- Slides in a model engine's guide and joins piston rod to connecting rod; 60 mm stroke.
- Datum: the guide's centre line on the frame's front face; depths run backward.
- Guide: two ribs, 4 to 8 mm deep, with a 22 mm slot between them. In front of and behind the ribs the opening is 28 mm high.
- A separate plate, screwed on behind, must run on the ribs' back and keep the piece in.
- Piston rod: 5.98 mm end, 8 mm long, on the datum line, fixed by a 2.5 mm cross pin 4.5 mm from the crosshead's end.
- Connecting rod: turns on a screw with a 6 mm shoulder and an M4 thread 6 mm long, in front.
- Room: 17 mm from the wrist axis toward the piston, 35 mm toward the crank.
- Loads: 100 N along, 23 N across. 400 a year.

One block does the guiding: a 21.92 mm tongue runs in the slot, and 27.4 mm flanges bear on the front of the ribs. The tongue ends 0.05 mm behind the ribs, so the plate can be tightened against it without clamping them. With 0.1 mm in front, the total play in depth is 0.15 mm.

It is milled from free-cutting steel bar in three set-ups and blackened.

The block is 22 mm long and stands 5 mm in front of the frame, which leaves 2 mm of steel over the 6 mm rod socket. The socket is 9 mm deep, so the rod seats on its shoulder.

The wrist thread sits 2 mm off the middle, toward the crank. In the middle, the socket's end would touch it; now 2 mm remains between them. Two M3 threads for the plate, 6.5 mm above and below the centre line, pass the socket with 2 mm to spare.

The model, in CadQuery:

```python
"""Crosshead."""

import cadquery as cq

GUIDE_H = 22
REBATE_H = 28
REBATE = 4
RIB = 4
CROSS_L, CROSS_X, CROSS_FRONT = 22, -2, 5
FLANGE_H, TONGUE_H, FLANGE_Z = REBATE_H - 0.6, GUIDE_H - 0.08, 0.1 - REBATE
KEEPER_Y, KEEPER_Z = 6.5, -REBATE - RIB - 0.05
PISTON_T = 9
SPIGOT_D = 6
SOCKET_L = 9
CROSS_PIN_D = 2.5
CROSS_PIN_AT = PISTON_T / 2
PITCH = {2: 0.4, 3: 0.5, 4: 0.7, 5: 0.8, 6: 1}
TAP_DRILL = {d: round(d - pitch, 1) for d, pitch in PITCH.items()}
TAP_DEPTH = {"strap": 5, "rocker": 7.5, "lever": 9.3, "foot": 13, "wrist": 7.5, "keeper": 7, "handle": 8.5}


def tapped_hole(body, points, d, depth):
    """A blind thread, drilled a pitch and a half deeper."""
    return (
        body.pushPoints(points)
        .hole(d, depth)
        .pushPoints(points)
        .hole(TAP_DRILL[d], depth + 1.5 * PITCH[d])
    )


CROSS_PIN_X = CROSS_X - CROSS_L / 2 + CROSS_PIN_AT

front = cq.Workplane("XY", origin=(0, 0, CROSS_FRONT))
rear = cq.Workplane(cq.Plane((CROSS_X, 0, KEEPER_Z), (1, 0, 0), (0, 0, -1)))
end = cq.Workplane(cq.Plane((CROSS_X - CROSS_L / 2, 0, 0), (0, 1, 0), (-1, 0, 0)))

flange = cq.Workplane("XY", origin=(CROSS_X, 0, FLANGE_Z)).box(
    CROSS_L, FLANGE_H, CROSS_FRONT - FLANGE_Z, centered=(True, True, False)
)
tongue = cq.Workplane("XY", origin=(CROSS_X, 0, KEEPER_Z)).box(
    CROSS_L, TONGUE_H, CROSS_FRONT - KEEPER_Z, centered=(True, True, False)
)
head = flange.union(tongue)

head = tapped_hole(head.copyWorkplane(front), [(0, 0)], 4, TAP_DEPTH["wrist"])
head = tapped_hole(
    head.copyWorkplane(rear), [(0, -KEEPER_Y), (0, KEEPER_Y)], 3, TAP_DEPTH["keeper"]
)
head = head.copyWorkplane(end).pushPoints([(0, 0)]).hole(SPIGOT_D, SOCKET_L)
head = head.copyWorkplane(front).pushPoints([(CROSS_PIN_X, 0)]).hole(CROSS_PIN_D)

result = head
```
